Two of these carry the charging current from a dock into a robotic mower, so 60,000 a year.

Distances are from the outer face of the dock's wall, along the pin. The wall is 3 mm plastic with a 5.3 mm hole. Behind it there must be room on the pin for a 1.2 mm washer, a 0.5 mm wave washer, a ring terminal and an M5 nut 4.7 mm high.

In front, a spring leaf on the mower slides in from the free end and presses up against the pin's underside, 4 mm below its axis, with about 3 N. Docked, it touches 27.4 mm from the wall. It must also make contact when the mower stops 6 mm short or runs 10 mm too far.

The current is 1.3 A at 24 V. The pin stands in rain and dew, and is wiped several times a day.

The leaf's position sets the length. Stopped 6 mm short, it touches 33.4 mm from the wall, so the 8 mm shank stays cylindrical to 33.9 mm. From there it tapers to a blunt tip 3.6 mm across at 37.4 mm, which lets the leaf ride on without catching.

Brass carries the current easily and heads well cold. Nickel plating keeps the wiped surface from tarnishing in the dew.

A collar 11 mm across and 2 mm thick rests on the wall and spreads the nut's force over the plastic. The tail is 12 mm long with a rolled M5 thread. The wall, washers and nut take 9.4 mm of it, which leaves 2.6 mm for the ring terminal and the tip. Even if the thread's 4 mm root took all the bending, the leaf's 3 N at 35 mm would give only about 17 MPa. The whole pin is headed from wire, with no turning.

The model, in build123d:

```python
"""Dock pin. A charge pin with a collar and an M5 tail."""

import math
from build123d import *

PIN_Z = 115
PIN_D = 8
PIN_TIP_X = 126
TOWER_X = 162
TOWER_Z = 32
FACE_LEAN = 1


def slope(angle):
    return math.tan(math.radians(angle))


def tower_face(z):
    return TOWER_X + (z - TOWER_Z) * slope(FACE_LEAN)


def rolled_tail(d, neck, shoulder, tip, end):
    """The section of a shank with a rolled thread, which stops short of its shoulder."""
    return [(neck / 2, shoulder), (neck / 2, end), (d / 2, end), (d / 2, tip + 0.4), (d / 2 - 0.4, tip), (0, tip)]


PIN_L = round(tower_face(PIN_Z) - PIN_TIP_X, 1)
PIN_NOSE, PIN_THREAD = [(0, PIN_L), (1.8, PIN_L), (PIN_D / 2, PIN_L - 3.5), (PIN_D / 2, 2), (5.5, 2), (5.5, 0)], (-12, -1.2)

with BuildPart() as pin:
    with BuildSketch(Plane.XZ):
        Polygon(*PIN_NOSE, *rolled_tail(5, 4.5, 0, *PIN_THREAD), align=None)
    revolve(axis=Axis.Z)

result = pin.part
```
